120,000 a year, six to a guitar: a small seat that stops the ball end of a string at the back of a mahogany body. Measure from the back face, z = 0, into the wood. The body has a hole 8 mm in diameter and 9 mm deep; from its flat bottom a 3.2 mm hole carries on to the front. The ball is a brass cylinder, 4 mm in diameter and 2.8 mm long, lying crosswise. It must drop in freely and end up below the back face, so that it can't scratch or catch. The string is up to 1.07 mm thick and pulls the ball inward with 74 N for years. The seat must not fall out while the strings are off.

The string pulls this part deeper into the wood, so the hole's bottom takes the load and the fit only has to hold it while unstrung. At 120,000 a year a small round cup is a cold-heading job, in C10C steel with a dark chrome finish.

It is 9 mm long, flush with the back. The knurled outside measures 8.08 mm, 0.08 mm tight in its hole, and a 0.5 mm chamfer leads it in. The ball measures 4.9 mm over its corners, so a 5.4 mm bore lets it drop. The bore is 6.5 mm deep, which leaves the ball 2.5 mm below the surface. The 2.5 mm floor has a 2.6 mm eye: the string passes, the ball can't.

Inside the chamfer, the end bears on about 31 mm² of wood: 74 / 31 = 2.4 N/mm², which mahogany takes across the grain.

The part in OpenSCAD (millimetres):

```openscad
// Ferrule.

$fn = 96;

FERRULE_D = 8;
FERRULE_L = 9;
FERRULE_BORE = [5.4, 6.5];  // diameter, depth
FERRULE_EYE = 2.6;
FERRULE_CHAMFER = 0.5;

eps = 0.01;

module ferrule() {
    r = FERRULE_D / 2 + 0.04;  // knurled, and 0.08 tight in the wood

    difference() {
        rotate_extrude()
            polygon([
                [0, 0],
                [r, 0],
                [r, FERRULE_L - FERRULE_CHAMFER],
                [r - FERRULE_CHAMFER, FERRULE_L],
                [0, FERRULE_L]
            ]);

        translate([0, 0, -eps])
            cylinder(d = FERRULE_BORE[0], h = FERRULE_BORE[1] + eps);

        translate([0, 0, -eps])
            cylinder(d = FERRULE_EYE, h = FERRULE_L + 2 * eps);
    }
}

ferrule();
```
